In the slip clutch of a robot's joint brake, a friction lining of 46 x 36 x 1 mm needs a firm, flat backing that turns with the 30 mm motor shaft. Springs press on the lining with up to 306 N, and it passes half of the 4.4 N m at which the clutch slips; the thrust must end on a ball bearing's inner ring, 33.8 mm across, whose face lies 5 mm below the lining. A fixed plate with a 38 mm hole surrounds the shaft in between, its top 2.5 mm below the lining. Speeds reach 3,000 rpm, the place is dry, and each arm has three, or 3,000 a year.

The lining is wider than the hole in the fixed plate, and the bearing lies below that hole, so the part becomes a flange on a narrow foot. The foot is 33.2 mm across: it stands on the inner ring only and passes the 38 mm hole with 2.4 mm to spare. The flange is 46 mm wide and 1.5 mm thick, which leaves 1 mm above the plate.

It is turned from C45 steel tube and blackened. The lining presses at a mean radius of 20.5 mm, 3.9 mm outside the foot, so 306 N bends the flange with only about 30 MPa.

The bore is 30.1 mm, a gap for adhesive. Half the slipping torque, 2.2 N m, is 147 N at the shaft's surface. Spread over roughly 415 mm² of bond, that is about 0.35 MPa, so no key is needed.

CAD program (CadQuery, mm):

```python
"""Arm friction collar."""

import cadquery as cq

LEAD_IN = 0.5

# What sits on the motor shaft
seat_r = 15
lining = (18, 23)  # inside and outside radius

BEARING_W = 7
SHIELD_T = 5
SHIELD_SPIGOT = 5
COLLAR_GAP = 1
COLLAR_T = 1.5

# z = 0 under the lining; it stands on the rear bearing's inner ring.
low = LEAD_IN - SHIELD_SPIGOT + BEARING_W - SHIELD_T - COLLAR_GAP - COLLAR_T
bore_r = seat_r + 0.05
rim_r = lining[1]

result = (
    cq.Workplane("XY")
    .circle(rim_r)
    .extrude(-COLLAR_T)
    .faces(">Z")
    .edges()
    .chamfer(0.2)
    .faces("<Z")
    .workplane()
    .circle(seat_r + 1.6)
    .extrude(-low - COLLAR_T)
    .faces("<Z")
    .workplane()
    .hole(2 * bore_r)
    .edges("%CIRCLE")
    .edges(cq.selectors.RadiusNthSelector(0))
    .chamfer(0.3)
)
```
